This part links a clamp's lever to the hook that it draws in.

At the lever, two legs pass through 12.5 mm holes, 52 mm apart, in a swivelling pin that is 15 mm thick between its nut seats. Each leg takes an M12 × 1.75 lock nut, 12 mm high, behind the pin and a 7 mm jam nut in front. Two pitches must always show beyond the lock nut.

At the other end it drops over a hook 31 mm wide. The hook's throat has a radius of 5.75 mm and is straight over the middle 22.5 mm; beyond that its ends curve away at a radius of 7.5 mm.

From the pin's axis to the axis of the part lying in the throat, the distance must be adjustable from 119 mm down to 90 mm. The total pull is 33.3 kN, shared by both legs, in damp and oily air. Annual need: 20,000.

Bending decides this part, not tension: 16.65 kN on an M12 thread is only 198 MPa. I bend it cold from 11 mm rod of 23MnB4, then harden it to class 10.9, zinc plate it and bake it against hydrogen.

The bends have a 16 mm centre-line radius, about one rod diameter inside. They start 10 mm from the middle, so the hook's curved ends bear about 25° round them, 14.4 mm out. That shortens the bending lever to each leg from 16 to 11.6 mm and centres the bolt. I estimate 740 MPa there against a yield of 940, to be tested.

Leg length follows from the longest setting: 119 + 7.5 + 12 + 3.5 = 142 mm. The thread needs 3.5 + 12 + 15 + 7 + 29 = 66.5 mm; 73 mm leaves some for the run-out and ends 53 mm short of the bend.

The ends are peeled to 10.75 mm before rolling, so that the plated thread still takes its nut.

The model, in CadQuery:

```python
"""U-bolt. The tips stand on z = 0, the crossbar runs along y."""

import cadquery as cq

CROSS_EDGE = 1
THREAD_D = 12
THREAD_L = 73
ROD_D = 11
LEG_L, LEG_SPAN = 142, 52  # a leg, from its tip to the crossbar's axis
BEND_R = 16  # about one rod diameter inside, as bolt steel asks

path = (
    cq.Workplane("YZ")
    .moveTo(-LEG_SPAN / 2, 0)
    .lineTo(-LEG_SPAN / 2, LEG_L - BEND_R)
    .tangentArcPoint((-LEG_SPAN / 2 + BEND_R, LEG_L), relative=False)
    .lineTo(LEG_SPAN / 2 - BEND_R, LEG_L)
    .tangentArcPoint((LEG_SPAN / 2, LEG_L - BEND_R), relative=False)
    .lineTo(LEG_SPAN / 2, 0)
)
rod = cq.Workplane("XY", origin=(0, -LEG_SPAN / 2, 0)).circle(ROD_D / 2).sweep(path)

threads = (
    cq.Workplane("XY")
    .rarray(1, LEG_SPAN, 1, 2)
    .circle(THREAD_D / 2)
    .extrude(THREAD_L)
)

bolt = rod.union(threads).edges("<Z").chamfer(CROSS_EDGE)

result = bolt
```
